On each leg of a coil tong a light steel channel, about 3 kg, hangs on four swinging arms and is pushed back when it meets the coil. This part is the pivot between channel and arm. There are eight per tong, 80 a year.

Take the outer face of the channel's flange as zero. The flange is 4 mm thick behind it and has an 8 mm hole. The arm lies from 1.5 to 7.5 mm in front of it, with a 10 mm hole. The arm's other end is bolted to a shaft, so it cannot move sideways off the pivot. Nothing may stand proud inside the channel, because its back must come to lie flat on the leg. The pivot carries only the channel's weight, a few newtons each, through a small swing. It is painted together with the channel.

The load is next to nothing, so joining and spacing decide the shape. I weld the stud to the flange, which rules out a nut inside the channel, and choose S235 because it welds without care.

A 7.8 mm spigot locates it in the 8 mm hole. The spigot is 3.5 mm long, half a millimetre short of the flange's inner face, so nothing stands out there. A collar 14 mm across and 1 mm thick rests on the outer face, sets the stud square and keeps the arm off the flange with 0.5 mm to spare. That leaves no room for a bead round the collar, so the weld runs round the spigot's end, from inside the channel, and is ground flush with the flange. For a few newtons the shallow weld that remains is ample.

The journal is 9.7 mm in the arm's 10 mm hole. That loose fit tolerates paint and the scatter of four welded pivots. It ends 8 mm from the flange, half a millimetre beyond the arm, and needs no clip since the arm is held elsewhere. The stud is turned and parted off the bar, and the spigot is turned in a second collet.

The model, in build123d:

```python
"""Feeler stud."""

from build123d import *

LEAD_IN = 1
ARM_HOLES = (12, 10)
FEELER_T = 4
STUD_HOLE, STUD_COLLAR, STUD_L = 8, (14, 1), 8


def lathe_section(*steps, bore_d=0, lead=LEAD_IN, low=None, high=None):
    """The half section of a turned piece from steps (diameter, from z, to z), with lead-ins at both ends; low and high are longer ones (across, along)."""
    points = [p for d, z0, z1 in steps for p in ((d / 2, z0), (d / 2, z1))]
    (r0, z0), (r1, z1) = points[0], points[-1]
    low, high = low or (lead, lead), high or (lead, lead)
    points = [(r0 - low[0], z0), (r0, z0 + low[1]), *points[1:-1], (r1, z1 - high[1]), (r1 - high[0], z1)]
    r = bore_d / 2
    points += [(r + lead, z1), (r, z1 - lead), (r, z0 + lead), (r + lead, z0)] if bore_d else [(0, z1), (0, z0)]
    with BuildSketch(Plane.XZ) as section:
        Polygon(*points, align=None)
    return section.sketch


with BuildPart() as part:
    revolve(lathe_section((STUD_HOLE - 0.2, -FEELER_T + 0.5, 0), (STUD_COLLAR[0], 0, STUD_COLLAR[1]),
                          (ARM_HOLES[1] - 0.3, STUD_COLLAR[1], STUD_L), lead=0.5), Axis.Z)

result = part.part
```
